Each tail panel of a drone plugs onto the fuselage and comes off for transport. The front one of its two connecting pieces is wanted here. Distances are from the panel's root face.
- Inboard, it slides into a 12.3 mm round socket whose floor lies 52.5 mm in.
- Outboard, it is bonded in two ribs with 12.2 mm holes, centred 2 and 135 mm out.
- An M4 thumb screw comes down from above, 10 mm inboard of the root, and its end must lock the piece against sliding and turning.
- At 30 m/s the panel lifts with up to 54 N, centred about 200 mm out. Assume that this piece takes it alone.
- It is fitted and removed often, outdoors.
- 300 a year.

Round sockets at both ends call for a 12 mm tube, which slides in the 12.3 mm bore and leaves a glue line in the ribs. I saw it from drawn tube with an 8 mm bore, 190 mm long. That reaches almost to the socket's floor and just through the outer rib.

The lock screw's end enters a 4.5 mm hole, 42 mm from the inner end. I drill only the upper wall, so the lower one stays whole. This hole is the weak section. The load gives 54 N × 0.21 m = 11.3 N m there, on a section modulus of about 86 mm³, or 131 MPa before the stress peak at the hole's edge. That peak is why I choose 7075-T6, with a yield near 500 MPa, over a milder alloy.

Tumbling takes off the burrs that would score the socket, and anodising limits wear.

The part in OpenSCAD (millimetres):

```openscad
/*
Tail joiner. A tail panel's front tube; the lock screw's end enters the hole in its upper wall.

The origin is the tube's middle, 43 mm outboard of the panel's root face; x points outboard, z up.
The ends (14, 204) and the lock's place (56) are counted from a point 66 mm inboard of the root face.
*/

$fn = 96;

TAIL_JOINER = [12, 8, 14, 204];  // diameter, bore, first end, last end
TAIL_LOCK_X = 56;
TAIL_LOCK_HOLE = 4.5;
TAIL_JOINER_HOLE_X = TAIL_LOCK_X - (TAIL_JOINER[2] + TAIL_JOINER[3]) / 2;

// A length of tube along x.
module make_tube(tube) {
    rotate([90, 0, 90])
        linear_extrude(height = tube[3] - tube[2], center = true)
            difference() {
                circle(d = tube[0]);
                circle(d = tube[1]);
            }
}

difference() {
    make_tube(TAIL_JOINER);
    translate([TAIL_JOINER_HOLE_X, 0, 0])
        cylinder(d = TAIL_LOCK_HOLE, h = TAIL_JOINER[0]);
}
```
